We need the backbone of a pneumatic feed slide, 24 a year. Measure from its rear lower corner, x forwards, z up.

Inner face:
- Rail, 20 × 260 mm, axis at z 30; M5 screws every 60 mm from x 26 to 266. Its line must be repeatable.
- Cylinder flange: M6 at x 7.5, z 7, 40, 73; 6 mm dowels at z 23.5, 56.5.
- Rear stop block: M6 at x 35, 60, z 72.
- Front stop block: M6 at x 243, 284; 6 mm dowels at x 254, 273, z 72.

Outer face:
- Mounting bar: M8 at x 143, 207; 6 mm dowels at x 114.5, 235.5, z 52.

The slide passes 1 mm off the inner face from z 1 to 59, but behind x 278 it is always hollow from z 8 to 51, to clear rail and carriages. The carriages clear the inner face by 6 mm. The nose comes back to x 336. The cylinder pushes with 483 N, 70 mm off the inner face. Welding dust.

Everything is located from this piece, so it is one flat plate with all seats machined in it. At 24 a year it is milled from 25 mm aluminium 6061-T6.

- **Thickness 15 mm.** The M8 heads for the mounting bar must vanish below the inner face, because the slide passes 1 mm above it. Their counterbores are 8.4 mm deep and leave 6.6 mm under the heads.
- **Rail shoulder.** A ridge 6 mm wide and 5 mm high runs along the rail's lower edge. The rail is pushed against it before its screws are tightened, so its line doesn't depend on screw clearance. The ridge stays 1 mm below the carriages.
- **Outline 335 × 80 mm.** The length stops 1 mm short of the nose's rearmost position. Ahead of the front stop block, from x 292, the height drops to 60 mm, since nothing is fastened above.
- **Dowel holes.** Those for flange and front stop go right through, so their dowels can be fitted and pulled from outside.

The model, in build123d:

```python
"""Side plate. The origin is the rear lower corner of its outer face. Forwards is -x here, so the brief's x values are negative; y runs towards the inner face."""

import math
from typing import NamedTuple
from build123d import *

PY = (0, 1, 0)
MY = (0, -1, 0)
DOWN = (Align.CENTER, Align.CENTER, Align.MAX)
EDGE = 0.5  # chamfer on milled and turned edges
LEAD = 0.4  # chamfer at the mouth of a hole
DRILL_POINT = 140
PITCH = {3: 0.5, 4: 0.7, 5: 0.8, 6: 1.0, 8: 1.25, 10: 1.5}
CLEARANCE = {4: 4.5, 5: 5.5, 6: 6.6, 8: 9, 10: 11}
COUNTERBORE = {4: 8, 5: 9.5, 6: 11, 8: 15}
AXIS_Z = 33
PLATE_L, PLATE_H, PLATE_T = 335, 80, 15
STEP_X, STEP_H = -292, 60  # the plate's front end steps down beside the nose
PLATE_Z, STEP_Z = AXIS_Z - STEP_H / 2, AXIS_Z + STEP_H / 2
BAR_X = -175
BAR_Z = PLATE_Z + 52
BAR_SCREW_PITCH = 64
BAR_DOWEL_PITCH = 121
BAR_DOWEL_D = 6
FLANGE_T = 15
FLANGE_SCREW_PITCH = 33
STOP_ROW_Z = STEP_Z + 12
REAR_STOP_SCREW_X = (-35, -60)
FRONT_STOP_L = 57
FRONT_STOP_SCREW_PITCH, FRONT_STOP_DOWEL_PITCH = 41, 19
PULL_DOWEL_D = 6
RAIL_L = 260
RAIL_W = 20
RAIL_PITCH = 60
RAIL_HOLES = 5
RAIL_X = -146
SHOULDER_W, SHOULDER_H = 6, 5  # the rail lies on this datum shoulder of the plate
RAIL_Y = PLATE_T
PLATE_AT = Vector(0, 0, PLATE_Z)


class Holes(NamedTuple):
    """Equal holes, drilled the same way."""
    way: tuple
    at: list  # their mouths
    drill: float
    depth: float  # at the drill's full diameter
    through: bool = False
    finish: str = ""  # "tap" or "ream"
    size: float = 0
    size_depth: float = 0
    pitch: float = 0
    sink: float = 0  # counterbore
    sink_depth: float = 0
    lead: float = LEAD

    @property
    def point(self):
        return self.drill / 2 / math.tan(math.radians(DRILL_POINT / 2))

    @property
    def mouth(self):
        return self.sink or self.size or self.drill


def drilled(d, depth, way, at, through=False, sink=0, sink_depth=0, lead=LEAD):
    return Holes(way, at, d, depth, through, sink=sink, sink_depth=sink_depth, lead=lead)


def counterbored(size, wall, way, at, sink_depth=None):
    """For socket screws, whose heads lie just under the face."""
    return drilled(CLEARANCE[size], wall, way, at, True, COUNTERBORE[size], sink_depth or size + 0.4)


def tapped(size, depth, way, at, through=False, drill_depth=None, pitch=None):
    pitch = pitch or PITCH[size]
    drill_depth = depth if through else drill_depth or math.ceil(2 * (depth + 2 * pitch)) / 2
    return Holes(way, at, round(size - pitch + 0.01, 1), drill_depth, through, "tap", size, depth, pitch)


def reamed(d, depth, way, at, through=False):
    return Holes(way, at, round(d - 0.2, 1), depth + (0 if through else 1), through, "ream", d, depth)


def on_y(y, spots):
    return [Vector(x, y, z) for x, z in spots]


def grid(u, v, pitch_u=0, pitch_v=0, count_u=2, count_v=2):
    """Spots centred on (u, v); without a pitch there is one row."""
    row = lambda middle, pitch, count: [middle + pitch * (k - (count - 1) / 2) for k in range(count)] if pitch else [middle]
    return [(a, b) for a in row(u, pitch_u, count_u) for b in row(v, pitch_v, count_v)]


def about(origin, table):
    """The same holes, measured from a piece's own origin."""
    return {name: holes._replace(at=[spot - origin for spot in holes.at]) for name, holes in table.items()}


def cut_holes(table):
    """Cuts each set of holes in the piece that is being built."""
    for h in table.values():
        mouths = [Plane(spot, z_dir=-Vector(h.way)) for spot in h.at]
        with Locations(*mouths):
            for d, depth in ((h.drill, h.depth), (h.size, h.size_depth), (h.sink, h.sink_depth)):
                if d:
                    Cylinder(d / 2, depth, align=DOWN, mode=Mode.SUBTRACT)
            if h.lead:
                Cone(h.mouth / 2, h.mouth / 2 + h.lead, h.lead, align=DOWN, mode=Mode.SUBTRACT)
        if not h.through:
            with Locations(*[mouth.offset(-h.depth) for mouth in mouths]):
                Cone(0, h.drill / 2, h.point, align=DOWN, mode=Mode.SUBTRACT)


FRONT_STOP_MIDDLE = STEP_X + FRONT_STOP_L / 2
FLANGE_SCREWS = grid(-FLANGE_T / 2, PLATE_Z + PLATE_H / 2, 0, FLANGE_SCREW_PITCH, count_v=3)
FLANGE_DOWELS = grid(-FLANGE_T / 2, PLATE_Z + PLATE_H / 2, 0, FLANGE_SCREW_PITCH)
REAR_STOP_SCREWS = [(x, STOP_ROW_Z) for x in REAR_STOP_SCREW_X]
FRONT_STOP_SCREWS = grid(FRONT_STOP_MIDDLE, STOP_ROW_Z, FRONT_STOP_SCREW_PITCH)
FRONT_STOP_DOWELS = grid(FRONT_STOP_MIDDLE, STOP_ROW_Z, FRONT_STOP_DOWEL_PITCH)
BAR_SCREWS, BAR_DOWELS = grid(BAR_X, BAR_Z, BAR_SCREW_PITCH), grid(BAR_X, BAR_Z, BAR_DOWEL_PITCH)
RAIL_SCREWS = grid(RAIL_X, AXIS_Z, RAIL_PITCH, count_u=RAIL_HOLES)
PLATE_HOLES = about(PLATE_AT, {
    "frame screws": counterbored(6, PLATE_T, PY, on_y(0, FLANGE_SCREWS + REAR_STOP_SCREWS + FRONT_STOP_SCREWS)),
    "frame dowels": reamed(PULL_DOWEL_D, PLATE_T, PY, on_y(0, FLANGE_DOWELS + FRONT_STOP_DOWELS), through=True),
    "bar dowels": reamed(BAR_DOWEL_D, 10, PY, on_y(0, BAR_DOWELS)),
    "bar screws": counterbored(8, PLATE_T, MY, on_y(PLATE_T, BAR_SCREWS)),
    "rail screws": tapped(5, 10.3, MY, on_y(RAIL_Y, RAIL_SCREWS), drill_depth=11.6),
})


def outline(corners, sharp=(), size=EDGE):
    """A polygon whose corners are chamfered, all but those listed by number."""
    with BuildSketch() as shape:
        Polygon(*corners, align=None)
        keep = [Vector(*corners[k]) for k in sharp]
        chamfer([v for v in shape.vertices() if all((Vector(v) - spot).length > 1e-6 for spot in keep)], size)
    return shape.sketch


def end_loops(part, axis):
    """The outer edges of a piece's two end faces."""
    faces = part.faces().filter_by(axis).sort_by(axis)
    return faces[0].outer_wire().edges() + faces[-1].outer_wire().edges()


def plate_outline():
    corners = [(-PLATE_L, 0), (0, 0), (0, PLATE_H), (STEP_X, PLATE_H), (STEP_X, STEP_H), (-PLATE_L, STEP_H)]
    return Plane.XZ * outline(corners, sharp=[4])


def shoulder_outline():
    with BuildSketch(Plane.XZ) as shape:
        with Locations((RAIL_X, STEP_H / 2 - RAIL_W / 2)):
            Rectangle(RAIL_L, SHOULDER_W, align=(Align.CENTER, Align.MAX))
    return shape.sketch


with BuildPart() as plate:
    extrude(plate_outline(), PLATE_T, dir=PY)
    chamfer(end_loops(plate, Axis.Y), EDGE)
    extrude(Pos(0, PLATE_T, 0) * shoulder_outline(), SHOULDER_H, dir=PY)  # datum of the rail
    chamfer(plate.faces().sort_by(Axis.Y)[-1].edges(), EDGE)
    cut_holes(PLATE_HOLES)

result = plate.part
```
